When a research submarine is hoisted past a ship's side, the painted steel band round its front shoulder rubs, and a replaceable guard is wanted on each side, so two a year. The band is 300 mm wide with an outside radius of 453 mm; measured round it from the top, a clamping rod and its nuts reach to about 18°, and a window in the band runs from 50° to 60°. Both must stay uncovered, and the guard lives in sun, salt water and frost.

The guard has to wear instead of the paint, and it should add little to the hull's outline. A 2 mm strip of ASA does that and stands up to sunlight. It is laser-cut and bent hot to a 453 mm inside radius, so it lies on the band over its whole area and can be glued without holes through the steel.

It covers 25° of the band, from 23° to 48° below the top, or about 198 mm along the curve. The upper end so stays 5° clear of the clamping rod, and the lower end stops 2° short of the window.

At 170 mm wide it sits centrally and leaves 65 mm of band free on each side. Both sides of the hull take the same piece, because the strip is symmetrical.

The model, in FreeCAD:

```python
"""Shoulder fender, drawn outer face down: the origin is on that face at one end of the curve, halfway across the width.

The hull's axis runs along Y, 455 mm above the origin.
"""

import math
import FreeCAD as App
import Part
from FreeCAD import Vector

HULL_R = 450
BAND_T = 3
FENDER_W, FENDER_T, SHOULDER_FENDER = 170, 2, (23, 25)  # first angle and span


def sind(angle):
    return math.sin(math.radians(angle))


def cosd(angle):
    return math.cos(math.radians(angle))


_, span = SHOULDER_FENDER
inner = HULL_R + BAND_T
outer = inner + FENDER_T


def point(radius, angle):
    """Point on the fender's -Y side, at an angle about the hull's axis from straight down."""
    return Vector(radius * sind(angle), -FENDER_W / 2, outer - radius * cosd(angle))


section = Part.Wire([
    Part.Arc(point(outer, 0), point(outer, span / 2), point(outer, span)).toShape(),
    Part.LineSegment(point(outer, span), point(inner, span)).toShape(),
    Part.Arc(point(inner, span), point(inner, span / 2), point(inner, 0)).toShape(),
    Part.LineSegment(point(inner, 0), point(outer, 0)).toShape(),
])
fender = Part.Face(section).extrude(Vector(0, FENDER_W, 0))

result = fender
Part.show(result)
```
